Upper half of a camera housing that hangs under a toy quadcopter and comes off without tools. Millimetres from the centre of the camera board's upper face, which lies in the housing's joint; x sideways, y rearward.

- Board: 20 x 32, screws 1.4 x 5 from below at (-4.2, -10.7) and (4.2, 4.8), entering 3.2.
- Lens: along -y in the joint plane, 7.6 barrel, 8.8 shoulder behind the front wall.
- Card: 11 wide, up to 1.4 above the joint, inserted from the rear. Three 0.6 leads leave at +x, y 12.3.
- Belly: underside at z 8.2, 0.7 thick. Its front edge is at y -11.1 in the middle, and the space ahead of it is free. Slots 4.4 x 3.8 have their front edges at (±7.5, -4.8) and (0, 16.2).
- Lock: a sprung tongue in the belly with a 3 x 3 window, centred on x -11, rear edge at y 11.6.
- Whole camera: up to 10 g, 1 m drops.
- 100,000 a year.

The belly's slots suggest hooks that go up and then slide. Three L-shaped hooks, 4 mm wide, enter the slots, and the camera moves 2.2 mm forward until their lips lie over the belly's skin. A barb 1.25 mm above the belly's underside then stands in the tongue's window and blocks the way back. Pushing the tongue up frees it.

Polypropylene suits hooks that take knocks. The shell is 0.75 mm thick. A window through the roof below each hook lets the core form the lip's underside, so the mould needs no slide. If the windows' front and sides were upright, the core's steel would scuff on the cavity's there and let plastic flash. They have 3° of draft, which makes each window 0.1 mm wider per side at the roof's underside and takes 0.05 mm off the hook's 1.2 mm stem at its foot.

Two 2.9 mm bosses reach down to the joint and press on the board, so the screws that close the housing also clamp it. The front has half of a 7.8 mm eye, smaller than the lens's shoulder. Notches at the joint admit the card and let the three leads out. The leads' notch is 0.6 mm high, as thick as a lead, so it doesn't grip them, and a pull would reach the solder. The three leads are therefore tied in one knot just inside the wall before the housing is closed, with some slack toward the solder: the knot can't pass the notch and takes the pull.

The part in FreeCAD (millimetres):

```python
"""Camera top, in the quadcopter's frame: the brief's datum lies at (0, -38.3, 12.3)."""

import math
import FreeCAD as App
import Part
from FreeCAD import Vector

BELLY = 20.5
WALL = 0.7
DRAFT = 0.6
SHUT_OFF = 3  # the draft of windows in which steel shuts on steel
PILOT = 1.1
BOSS = 2.9
PILOT_DEPTH = 4.9
VENT_W = 1.2
FLOOR = BELLY + WALL
DOOR_PLAY = 0.15
THIN_LEAD = 0.6
LEAD_OUT = -26
CAMERA_Y, CAMERA_SEAM, CAMERA_WALL = -38.3, 12.3, 0.75
CAMERA_TOP = BELLY - DOOR_PLAY
CAMERA_UPPER = [(CAMERA_SEAM, 17, 23.4), (16.8, 16.6, 22.9), (CAMERA_TOP, 15.5, 21.5)]
NOSE_Y, NOSE_R, NOSE_DEPTH, EYE_D = -59.3, 10.1, 6.5, 7.8
CHEEK_SLOT = (10.3, -51.9, 17.2)
CAMERA_SCREWS = [(-4.2, -49), (4.2, -33.5)]
CARD, CARD_Y = (11, 15, 1), -21  # microSD
HOOKS, HOOK_W, HOOK_T, HOOK_REACH = [(-7.5, -43), (7.5, -43), (0, -22)], 4, 1.2, 2.2
HOOK_Z = (FLOOR + DOOR_PLAY, FLOOR + DOOR_PLAY + 1)
CLIP_BARB = (-11, -27, 1.25)


def rod(d, start, end):
    """A plain cylinder between two heights."""
    return Part.makeCylinder(d / 2, abs(end - start), Vector(0, 0, min(start, end)))


def pin(d, start, end, draft=DRAFT):
    """A boss or a cored hole: d across at the height start, and wider by the draft toward the height end."""
    height = abs(end - start)
    return Part.makeCone(d / 2, d / 2 + math.tan(math.radians(draft)) * height, height,
                         Vector(0, 0, start), Vector(0, 0, end - start))


def slab(x, y, z):
    """A plain block between pairs of coordinates."""
    return Part.makeBox(abs(x[1] - x[0]), abs(y[1] - y[0]), abs(z[1] - z[0]), Vector(min(x), min(y), min(z)))


def rib(x, y, start, end, draft=DRAFT):
    """A rib or a pocket: x by y at the height start, and wider by the draft toward the height end."""
    wires = []
    for z, more in ((start, 0), (end, math.tan(math.radians(draft)) * abs(end - start))):
        x0, x1 = min(x) - more, max(x) + more
        y0, y1 = min(y) - more, max(y) + more
        wires.append(Part.makePolygon([Vector(x0, y0, z), Vector(x1, y0, z), Vector(x1, y1, z),
                                       Vector(x0, y1, z), Vector(x0, y0, z)]))
    return Part.makeLoft(wires, True, True)


def about(middle, size):
    return middle - size / 2, middle + size / 2


def camera_form(inset):
    """The camera's upper half: an oval body and a round nose, both running on below the seam."""
    rows = CAMERA_UPPER
    radius, depth = NOSE_R - inset, NOSE_DEPTH - inset
    oval = Part.Ellipse(Vector(0, NOSE_Y, CAMERA_SEAM - radius), Vector(0, NOSE_Y + depth, CAMERA_SEAM),
                        Vector(0, NOSE_Y, CAMERA_SEAM))
    outline = Part.Wire([
        Part.ArcOfEllipse(oval, -math.pi / 2, 0).toShape(),
        Part.ArcOfEllipse(oval, 0, math.pi / 2).toShape(),
        Part.LineSegment(Vector(0, NOSE_Y + depth, CAMERA_SEAM), Vector(0, NOSE_Y - depth, CAMERA_SEAM)).toShape(),
    ])
    nose = Part.Face(outline).revolve(Vector(0, 0, CAMERA_SEAM), Vector(0, -1, 0), 360)

    wires = []
    for k, (z, *sizes) in enumerate(rows):
        (z0, *before), (z1, *after) = rows[max(k - 1, 0)], rows[min(k + 1, len(rows) - 1)]
        drop = inset * (k == len(rows) - 1)
        leans = [abs((b - a) / (z1 - z0)) for a, b in zip(before, after)]
        rx, ry = [size - inset * math.hypot(1, lean) + drop * lean for size, lean in zip(sizes, leans)]
        height = z - drop
        oval = Part.Ellipse(Vector(0, CAMERA_Y + ry, height), Vector(-rx, CAMERA_Y, height),
                            Vector(0, CAMERA_Y, height))
        wires.append(Part.Wire([oval.toShape()]))
    form = Part.makeLoft(wires, True, False)
    bottom = min(form.Faces, key=lambda face: face.CenterOfMass.z)
    skirt = bottom.extrude(Vector(0, 0, -1))
    return form.fuse(skirt).fuse(nose)


def camera_eye():
    """The plain round hole for the lens, whose shoulder stays behind the nose."""
    return Part.makeCylinder(EYE_D / 2, 2 * NOSE_DEPTH, Vector(0, NOSE_Y, CAMERA_SEAM), Vector(0, -1, 0))


def cheek_slots():
    x, y, z = CHEEK_SLOT
    slots = []
    for way in (-1, 1):
        slot = rib((-way * 1.2, way * 5), about(0, VENT_W), z, BELLY + 1)
        slots.append(slot.rotated(Vector(0, 0, 0), Vector(0, 0, 1), -way * 45).translated(Vector(way * x, y, 0)))
    return slots


def hook_windows():
    """The steel that forms a hook's underside comes up through these."""
    return [rib(about(x, HOOK_W), (y - HOOK_REACH, y), HOOK_Z[0], CAMERA_TOP - CAMERA_WALL - 0.1, draft=SHUT_OFF)
            for x, y in HOOKS]


def camera_notches():
    """Let the card in, and the three leads out between the halves. A knot in the leads, inside the wall, takes a pull."""
    return [
        slab(about(0, CARD[0] + 0.6), (CARD_Y, CARD_Y + CARD[1]), (CAMERA_SEAM, CAMERA_SEAM + 1.8)),
        slab((11, 21), about(LEAD_OUT, 2.4), (CAMERA_SEAM, CAMERA_SEAM + THIN_LEAD)),
    ]


room = camera_form(CAMERA_WALL)
room = room.cut([pin(BOSS, CAMERA_SEAM, BELLY).translated(Vector(x, y, 0)) for x, y in CAMERA_SCREWS])

top = camera_form(0)
top = top.cut(room)
top = top.cut([camera_eye(), *cheek_slots()])
top = top.cut(slab((-30, 30), (-80, 0), (0, CAMERA_SEAM)))  # all that runs on below the seam
top = top.fuse([slab(about(x, HOOK_W), (y - HOOK_REACH, y + HOOK_T), (CAMERA_TOP, HOOK_Z[1])) for x, y in HOOKS])
top = top.cut(hook_windows())

# the barb that the belly's clip drops behind
x, y, high = CLIP_BARB
profile = [(y - 2.4, CAMERA_TOP), (y, CAMERA_TOP), (y, BELLY + high), (y - 0.7, BELLY + high), (y - 2.4, CAMERA_TOP)]
barb = Part.Face(Part.makePolygon([Vector(x - 1.3, py, pz) for py, pz in profile])).extrude(Vector(2 * 1.3, 0, 0))
top = top.fuse(barb)

top = top.cut([rod(PILOT, CAMERA_SEAM, CAMERA_SEAM + PILOT_DEPTH).translated(Vector(x, y, 0))
               for x, y in CAMERA_SCREWS])
top = top.cut(camera_notches())

result = top
Part.show(result)
```
